Background: this plate joins two ceramic guide plates into a probe head and seats it on a ring. Datum: centre of the seat face, z toward the wafer, in mm.

- Ring: recess 102.2 square, opening 84; M2.5 threads 46.5 out on each side, at ±11.6 and ±35 along; dowels 3 at (0, 46.5), 2.5 at (0, −46.5). One way round only; must lift off squarely.
- Guide at z 0: 82 square, M2 screws 37.5 out, ±20.7 along.
- Guide at z 4.5: 47 square, M1.6 screws at the corners and side middles of a 41.4 square. Ceramic takes no threads.
- 418 wires cross within x ±10, y ±8.
- A loose 47 square film, 0.05 thick, lies against z 0 and must shift.
- Jig: 2.5 pins at (±46.5, 0); posts through 2.2 holes 20.7 out, ±10.35 along.
- No M2.5 screw head above z 4.5; the M1.6 heads are sunk in their guide.
- Drag of the wires: up to 6 N. Yearly: 100.

The guides' spacing sets the thickness at 4.5 mm, so both faces are ground parallel. With 64 holes, twenty of them threaded down to M1.6, free-cutting 303 stainless is the sensible metal, milled from plate.

At 101 mm square the plate has 0.6 mm of play all round in its recess, so the dowels alone place it. Their holes are reamed 0.03 mm over size. The 3 mm dowel cannot enter the 2.5 mm hole, which rules out the wrong way round.

The M2.5 screws sit in 2.7 mm deep counterbores, which sink their 2.5 mm heads and leave 1.8 mm of steel beneath. M3 threads at the four corners take jack screws that lift the plate evenly.

A 23 × 19 mm opening clears the wires. Round it, a recess 56 mm square and 0.3 mm deep gives the film room to shift. Sixteen 1.2 mm holes vent the recess beyond the edge of the smaller guide.

The part in build123d (millimetres):

```python
"""Head plate."""

from build123d import *

DOWEL_D = 3
CLEAR = {1.6: 1.8, 2: 2.4, 2.5: 2.9, 3: 3.4, 4: 4.5}  # clearance hole for each thread
SLIP = 0.03
EDGE_BREAK = 0.3
RING_R = 5
HEAD_W = 101
HEAD_T = 4.5
HEAD_R = 4.5
HEAD_EDGE = 46.5
HEAD_BORE = (5, 2.7)
LOWER_EDGE = 20.7
POST_D = 2.2
VENT_EDGE = 26
VENT_D = 1.2
UPPER_EDGE = 37.5
NEEDLE_ROOM = (23, 19)
ROOM_R = 2.5
FILM_ROOM = 56
FILM_ROOM_DEPTH = 0.3


def round_square(edge, *along):
    """Places on the four sides of a square."""
    return [p for a in along for p in ((a, edge), (edge, -a), (-a, -edge), (-edge, a))]


HEAD_SCREWS = round_square(HEAD_EDGE, -35, -11.6, 11.6, 35)
JACK_SCREWS = round_square(HEAD_EDGE, HEAD_EDGE)  # nipped against the ledge; for service they lift the head squarely off its dowels
THICK_DOWEL, THIN_DOWEL, THIN_DOWEL_D = (0, HEAD_EDGE), (0, -HEAD_EDGE), 2.5  # the thick one enters no other hole, so the head seats one way only
JIG_HOLES = [(HEAD_EDGE, 0), (-HEAD_EDGE, 0)]
HEAD_FITS = [([THICK_DOWEL], DOWEL_D + SLIP), ([THIN_DOWEL, *JIG_HOLES], THIN_DOWEL_D + SLIP)]
UPPER_SCREWS = round_square(UPPER_EDGE, -LOWER_EDGE, LOWER_EDGE)
LOWER_SCREWS = round_square(LOWER_EDGE, 0, LOWER_EDGE)
POST_HOLES = round_square(LOWER_EDGE, -LOWER_EDGE / 2, LOWER_EDGE / 2)  # the loading jig's posts line up guide plates, head plate and film
VENTS = round_square(VENT_EDGE, -LOWER_EDGE, -LOWER_EDGE / 2, LOWER_EDGE / 2, LOWER_EDGE)

with BuildPart() as plate:
    with BuildSketch():
        RectangleRounded(HEAD_W, HEAD_W, HEAD_R)
        RectangleRounded(*NEEDLE_ROOM, ROOM_R, mode=Mode.SUBTRACT)
    extrude(amount=HEAD_T)
    chamfer(plate.faces().sort_by(Axis.Z)[-1].outer_wire().edges(), EDGE_BREAK)
    with BuildSketch():
        RectangleRounded(FILM_ROOM, FILM_ROOM, RING_R)
    extrude(amount=FILM_ROOM_DEPTH, mode=Mode.SUBTRACT)
    with Locations([(x, y, HEAD_T) for x, y in HEAD_SCREWS]):
        CounterBoreHole(CLEAR[2.5] / 2, HEAD_BORE[0] / 2, HEAD_BORE[1])
    for places, d in ((JACK_SCREWS, 3), (UPPER_SCREWS, 2), (LOWER_SCREWS, 1.6), *HEAD_FITS, (POST_HOLES, POST_D), (VENTS, VENT_D)):
        with Locations(places):
            Hole(d / 2)

result = plate.part
```
